Between a plastic dryer casing and a cabinet's rear wall we need one seal that does three things: keep room air out of the cabinet, close the casing's inner front, and separate its two chambers.

All sizes are in mm from the centre of the casing's flange, x across and y up. The flange is 204 x 159 with 8 mm corners. The chambers open through it from x -77.5 to -17.1 and from -15.5 to 77.5, both between y ±65. The thin divider between them ends level with the flange, but for a notch at y -20, 5 mm wide and 5 mm deep, where the heater's leads are glued in.

Opposite lie the wall, with a window of 182 x 137, and the front, a 181 x 136 plate inside that window. Collars 6 mm in diameter hold these faces 2 mm from the flange. They stand at (±27, ±72.5), (±81, ±72.5), (±95, 0) and (±85, ±45). The first ten pass through the wall in notches 7 mm wide, which are open to the window and end 3.5 mm beyond the collars' centres.

A heater in the larger chamber limits itself at 120 °C. Cabinet pressure stays below 300 Pa. Volume is 2,000 a year.

All three joints lie in one plane with the same 2 mm gap, so a single flat sheet seals them with no butt joints to leak. It is die cut from closed-cell silicone sponge, which stands the warmth beside a 120 °C heater.

The sheet is 3 mm thick. The collars stop the squeeze at 2 mm, so a third of the thickness is taken up however hard the screws are turned.

The outline follows the flange, 204 x 159 mm. That puts 11 mm of sponge on the wall round the window, but only 3.5 mm beyond the ten notches, where the joint with the wall is narrowest. Two openings, 58 and 91 mm wide and 130 mm high, leave the chambers open. Above and below, the front overlaps the sponge by only 3 mm, so the openings are no higher than the chambers.

Between them stays a bar 4 mm wide. It covers the 1.6 mm divider with at least 1 mm to spare on each side. It only bridges the notch for the heater's leads, so the glue there must fill the notch level with the flange.

Fourteen 6 mm holes fit the collars and locate the sheet. They leave at least 4 mm of sponge to the outer edge.

CAD program (build123d, mm):

```python
"""Dryer gasket. One sheet seals the casing to the rear panel, to the front and along the divider"""

from build123d import *

SKIN = 2.5
DRYER_H = 135
FLANGE = (204, 159)
FLANGE_R = 8
FOAM_T = 3
COLLAR_D = 6
CHAMBER_X = 31
POCKET_X = -47.5
GASKET_ROOMS, GASKET_ROOM_H = [(CHAMBER_X, 91), (POCKET_X, 58)], DRYER_H - 2 * SKIN  # a bar between them seals the divider
MOUNT_SCREWS = [(x, y) for x in (-81, -27, 27, 81) for y in (-72.5, 72.5)] + [(-95, 0), (95, 0)]
SHELL_SCREWS = [(x, y) for x in (-85, 85) for y in (-45, 45)]

with BuildPart() as part:
    with BuildSketch():
        RectangleRounded(*FLANGE, FLANGE_R)
        for x, width in GASKET_ROOMS:
            with Locations((x, 0)):
                RectangleRounded(width, GASKET_ROOM_H, 2, mode=Mode.SUBTRACT)
        with Locations(*MOUNT_SCREWS, *SHELL_SCREWS):
            Circle(COLLAR_D / 2, mode=Mode.SUBTRACT)
    extrude(amount=FOAM_T)

result = part.part
```
